- One of two plates that form the frame of a subsea gripper and carry the fixed half of its rope cutter. 120 a year.
- Datum: roll axis at the plate's rear edge; x forward, z up.
- 8 mm clamp studs at x 10.5, z ±31.5, to a carrier 82 mm high. Jaw pivots at x 46.5, z ±41.5, with 8 mm ends and 14 mm shoulders.
- Drive pin: moves along z 0 from x 18.5 to 48. Its guide shoe is 14 mm long and 13.9 high.
- Tool handle: 12.7 mm bar, seated at x 70.5, z 0, entering from the front.
- Half-ring blade, 36 mm outside, centred at x 99.4, z 44.5. Cutting pushes it up with as much as 3.5 kN.
- M6 ties to the other plate at x 54, z 69 and x 89, z 74.5.
- Cheek: a 3 mm plate on the outside, held by the same four studs. It covers the pin's track.
- Seawater, knocks.

Pivots, pin track, handle seat and fixed blade must keep their places to each other, so one flat plate carries them all. It is laser cut from 4.76 mm 316. The blade is then welded in, and only after that are the track milled and the stud holes drilled, so weld distortion does not shift them.

The plate rises into a hook over the blade. Its section beside the blade's seat, 15 mm behind the cut, is 29 mm deep: 3500 × 15 / (4.76 × 29² / 6) = 79 MPa.

The track is 45.1 mm long: 29.5 of stroke, 14 of shoe and 0.8 spare at each end. The handle's slot is 13.2 mm wide, with chamfered corners to lead the bar in. Black epoxy covers the plate, except in the track and the stud holes, which are masked: shoe and studs have only 0.1 mm of play there, and a coat of 0.05 mm on each wall would fill it.

The model, in build123d:

```python
"""Side plate.

The plate lies flat: y here is the brief's z, and z runs through the thickness.
The x values among the constants count from 56 mm (X_BLOCK) behind the plate's rear edge; on_plate takes that off.
"""

import math
from build123d import *

M6_CLEAR = 6.6
PLATE_T = 4.76
X_BLOCK = 56
BLOCK_H = 82
X_STUD, STUD_Z, X_PIVOT, PIVOT_Z = 66.5, 31.5, 102.5, 41.5
STUDS = [(X_STUD, STUD_Z), (X_STUD, -STUD_Z), (X_PIVOT, PIVOT_Z), (X_PIVOT, -PIVOT_Z)]
STUD_HOLE = 8.1
STUD_BREAK = 0.3
CHEEK_R = 10.5
HOOK = [(108.5, 78.5), (150, 85), (176, 63.5), (177.5, 54)]
X_PLATE_FRONT, STEP_Z, STEP_L = 133, 39, 4
CHIN = [(X_PLATE_FRONT, -8.5), (131.5, -15.5), (128, -22)]
HANDLE_D, X_HANDLE, HANDLE_PLAY, HANDLE_LEAD = 12.7, 126.5, 0.5, 1.2  # a tool's 12.7 mm T-handle, seated in the slots of the side plates
HOOK_SPACERS = [(110, 69), (145, 74.5)]
STROKE = 29.5
X_PIN_SHUT = 74.5
TRACK_W, TRACK_R, TRACK_OVER = 14, 2.5, 0.8
SHOE_SPAN = 14
BLADE_D = 36
WELD_GAP = 0.05
BLADE_ARM = 53
FIXED_BLADE_AT = 3.2


def polar(radius, angle, centre=(0, 0)):
    return centre[0] + radius * math.cos(math.radians(angle)), centre[1] + radius * math.sin(math.radians(angle))


def tangent(point, centre, radius, side):
    """Where a line from the point touches the circle; side 1 is anticlockwise of the point."""
    toward = math.atan2(point[1] - centre[1], point[0] - centre[0])
    return polar(radius, math.degrees(toward + side * math.acos(radius / math.dist(point, centre))), centre)


FIXED_BLADE = polar(BLADE_ARM, FIXED_BLADE_AT, (X_PIVOT, PIVOT_Z))


def rounded_rectangle(length, width, radius, centre=(0, 0), angle=0):
    with BuildSketch() as section:
        with Locations(centre):
            RectangleRounded(length, width, radius, rotation=angle)
    return section.sketch


def corners(sketch, *points):
    return [v for v in sketch.vertices() if any(math.dist((v.X, v.Y), p) < 0.01 for p in points)]


def facing(point, outward):
    """The plane on which a hole starts."""
    return Plane(origin=point, z_dir=outward)


def on_plate(points):
    return [(x - X_BLOCK, z) for x, z in points]


def side_plate_outline():
    top, bottom, chin = (0, BLOCK_H / 2), (0, -BLOCK_H / 2), on_plate(CHIN)
    pivot, seat, handle = on_plate([(X_PIVOT, -PIVOT_Z), FIXED_BLADE, (X_HANDLE, 0)])
    step, slot_w = on_plate([(X_PLATE_FRONT + STEP_L, STEP_Z), (X_PLATE_FRONT, STEP_Z)]), HANDLE_D + HANDLE_PLAY
    heel = tangent(chin[-1], pivot, CHEEK_R, -1), tangent(bottom, pivot, CHEEK_R, 1)
    with BuildSketch() as outline:
        with BuildLine():
            Polyline(heel[1], bottom, top, *on_plate(HOOK), seat, *step, chin[0])
            ThreePointArc(*chin)
            Line(chin[-1], heel[0])
            RadiusArc(*heel, CHEEK_R)
        make_face()
        fillet([v for v in outline.vertices() if v.Y > HOOK[-1][1] - 1 or math.dist((v.X, v.Y), step[1]) < 0.01], 2)
        with Locations(seat):
            Circle(BLADE_D / 2 + WELD_GAP, mode=Mode.SUBTRACT)
        with Locations((handle[0] - HANDLE_D / 2 + slot_w, 0)):
            SlotCenterToCenter(slot_w, slot_w, mode=Mode.SUBTRACT)
        chamfer(corners(outline, *on_plate([(X_PLATE_FRONT, side * slot_w / 2) for side in (-1, 1)])), HANDLE_LEAD)
    return outline.sketch


def track(under=0):
    """The guide shoe's slot, which the cheek covers."""
    return rounded_rectangle(STROKE + SHOE_SPAN + 2 * TRACK_OVER - under, TRACK_W - under, TRACK_R - under / 2, (X_PIN_SHUT + STROKE / 2 - X_BLOCK, 0))


with BuildPart() as plate:
    extrude(side_plate_outline(), PLATE_T, dir=(0, 0, 1))
    extrude(track(), PLATE_T, mode=Mode.SUBTRACT)
    with Locations(*[facing((*p, z), (0, 0, way)) for p in on_plate(STUDS) for z, way in ((0, -1), (PLATE_T, 1))]):
        CounterSinkHole(STUD_HOLE / 2, STUD_HOLE / 2 + STUD_BREAK, PLATE_T, 90)
    with Locations(*on_plate(HOOK_SPACERS)):
        Hole(M6_CLEAR / 2, PLATE_T)

result = plate.part
```
